In a hand-pumped jack this link pushes a runner down with 25 kN at every stroke and pulls it up lightly on the way back. Its lower end turns on an 8 mm shear bolt between ears 24 mm apart, with a wall 13.5 mm to the left of the bolt; its upper end turns on a 12 mm pin, 106.9 mm from the bolt, inside a fork with a 14 mm gap. The lever's own 12 mm pivot bolt crosses that gap too: with the lever up, its middle lies 16.7 mm to the left of the line from shear bolt to pin, and 14.6 mm below the pin. The lever's socket comes to rest against its right side at the end of the stroke. The jack works outdoors, oiled now and then, and 3,000 are built a year.

Two different forks set the thickness: 22 mm at the shear bolt, which fills its ears with 1 mm a side, and 12 mm at the pin. A slope between 45 and 77 mm up joins them.

The link is 28 mm wide, with more metal to the right, away from the wall and from the lever's pivot bolt, which its left edge clears by only 1.2 mm. This puts its middle 4.5 mm off the line of force. In the thin part, 25,000 / (28 × 12) gives 74 MPa, and the offset adds about 72 MPa of bending. Ductile iron with 483 MPa yield bears that easily. The holes bear well too: about 142 MPa at the bolt and 174 at the pin.

Panels 4 mm deep in both faces of the thick end save weight. The shape is the same on both sides of a flat parting, so it is a simple sand casting with 1.5 degrees of draft. The 8.2 and 12.2 mm holes are drilled.

CAD program (CadQuery, mm):

```python
"""Pitman."""

from math import cos, hypot, radians, sin
import cadquery as cq

DRAFT = 1.5
PITCH = 22.2
SLOT_H = 16
FIRST_SLOT = 60
BAR_Z = 44  # lower end
PIN_D = 14.8
OVERTRAVEL = 4.2  # with the lever up, the runner stands this far above the point where the bar bears it; play and tilt take up to 2.5, and a clamp at the bar's top, which keeps the lever from closing fully, 1
UPPER_Z = BAR_Z + FIRST_SLOT + 5 * PITCH - (SLOT_H - PIN_D) / 2
PIN_GAP = 2 * PITCH - OVERTRAVEL
LOWER_Z = UPPER_Z - PIN_GAP
PIVOT = (43, 60)
PIVOT_HOLE = 12.2
SHEAR_AT = (53.5, 7)
SHEAR_HOLE = 8.2
LEAN = 1.5
CRANK = (18, 13)
PITMAN_X, PITMAN_Y, PITMAN_SLOPE, PITMAN_PANEL = (-9.5, 18.5), (11, 6), (45, 77), (18, 64)
PIVOT_Z = UPPER_Z + PIVOT[1]
SHEAR_Z = LOWER_Z + SHEAR_AT[1]
CRANK_X = PIVOT[0] + CRANK[0] * cos(radians(LEAN)) - CRANK[1] * sin(radians(LEAN))
CRANK_Z = PIVOT_Z + CRANK[0] * sin(radians(LEAN)) + CRANK[1] * cos(radians(LEAN))
PITMAN_L = hypot(CRANK_X - SHEAR_AT[0], CRANK_Z - SHEAR_Z)


def pitman_casting():
    (left, right), (thick, thin), top = PITMAN_X, PITMAN_Y, PITMAN_L + 13
    outline = (
        cq.Sketch()
        .polygon([(left, left), (13, left), (right, 14), (right, top), (left, top), (left, left)])
        .vertices("<<Y[1]").fillet(20)
        .reset()
        .vertices(">X and >Y").fillet(15)
        .reset()
        .vertices("<X or <Y").fillet(10)
        .reset()
    )
    slope = (
        cq.Workplane("YZ")
        .polyline([(-thick, PITMAN_SLOPE[0]), (-thin, PITMAN_SLOPE[1]), (-thin, top + 1), (-thick, top + 1)])
        .close()
        .extrude(30, both=True)
    )
    low, high = PITMAN_PANEL
    panel = (
        cq.Workplane("ZX", origin=((left + right) / 2, -thick, (low + high) / 2))
        .placeSketch(cq.Sketch().rect(high - low, right - left - 12).vertices().fillet(7).reset())
        .extrude(thick - thin - 1, taper=DRAFT)
        .faces(">Y").edges().fillet(2)
    )
    return (
        cq.Workplane("XZ")
        .placeSketch(outline)
        .extrude(thick, taper=DRAFT)
        .cut(slope)
        .edges("|X").filter(lambda e: 40 < e.Center().z < 90).fillet(40)
        .faces("<Y").edges("<X").fillet(2)
        .cut(panel)
        .mirror("XZ", union=True)
    )


holes = (
    cq.Workplane("XZ")
    .circle(SHEAR_HOLE / 2)
    .moveTo(0, PITMAN_L)
    .circle(PIVOT_HOLE / 2)
    .extrude(100, both=True)
)
pitman = pitman_casting().cut(holes)

result = pitman
```
